A grill's warming rack is a grid of wires, 18.7 mm apart, over the rear half of the bowl. Two of its wires must also hold the rack to the wind shield behind it. Design that wire. The datum is the bowl's axis at the height of the wire's centre; y points to the rear. The two wires lie 37.4 mm to either side of the axis.

1. It is welded on top of a straight rod at y 67 and of a curved rod that it crosses at y 211. Both are 5 mm thick, with their tops 1.5 mm below the datum.
2. The wind shield is 1 mm sheet. Where the wire meets it, at y 217 to 218, it has a 6 mm hole centred on the wire's line.
3. 20 N on the rack's front edge tries to tip it forward and lifts each of these wires by 5 N at the shield.
4. The cook takes the rack off by hand, by raising its front.
5. It lies above food, in heat and steam.

Yearly need: 120,000.

The rack's wire can simply run on through the hole and turn up behind the shield, so no separate catch is needed.

The wire is mild steel, 3.2 mm thick. Over the 144 mm between the rods, 20 N at the middle is 720 N·mm. Shared by three wires of 3.2 mm³ each, that is 75 MPa, well below the steel's 235 MPa.

It begins at y 65, within the thickness of the front rod, so no end sticks out. It runs straight to y 217.5 and then turns up by 35 degrees on a radius of 6.4 mm, two diameters, followed by 5 mm of straight wire. The tip's top stands 5.3 mm above the centre line, and the hole's edge only 3 mm, so the wire can't be drawn straight out. With the rack's front raised by 35 degrees, the short end lies level and slides through; lowering the front locks it.

Bending one wire is all the forming it needs. It is then welded into the rack and enamelled with it.

The part in FreeCAD (millimetres):

```python
"""Rack hook. A wire of the rack that runs on through the wind shield and turns up behind it.

Drawn at x 0; in the rack it lies 37.4 mm to either side of the bowl's axis.
"""

import math

import FreeCAD as App
import Part
from FreeCAD import Vector

RACK_Y = 67
RACK_D = 3.2
HOOK_Y = 217.5
HOOK_L = 5
HOOK_ANGLE = 35


def arc_point(angle):
    a = math.radians(angle)
    r = 2 * RACK_D
    return Vector(0, HOOK_Y + r * math.sin(a), r * (1 - math.cos(a)))


start = Vector(0, RACK_Y - 2, 0)
bend_start = Vector(0, HOOK_Y, 0)
bend_end = arc_point(HOOK_ANGLE)
a = math.radians(HOOK_ANGLE)
tip = bend_end + Vector(0, HOOK_L * math.cos(a), HOOK_L * math.sin(a))

path = Part.Wire([
    Part.LineSegment(start, bend_start).toShape(),
    Part.Arc(bend_start, arc_point(HOOK_ANGLE / 2), bend_end).toShape(),
    Part.LineSegment(bend_end, tip).toShape(),
])

profile = Part.Wire(Part.Circle(start, Vector(0, 1, 0), RACK_D / 2).toShape())
result = path.makePipeShell([profile], True, False)
Part.show(result)
```
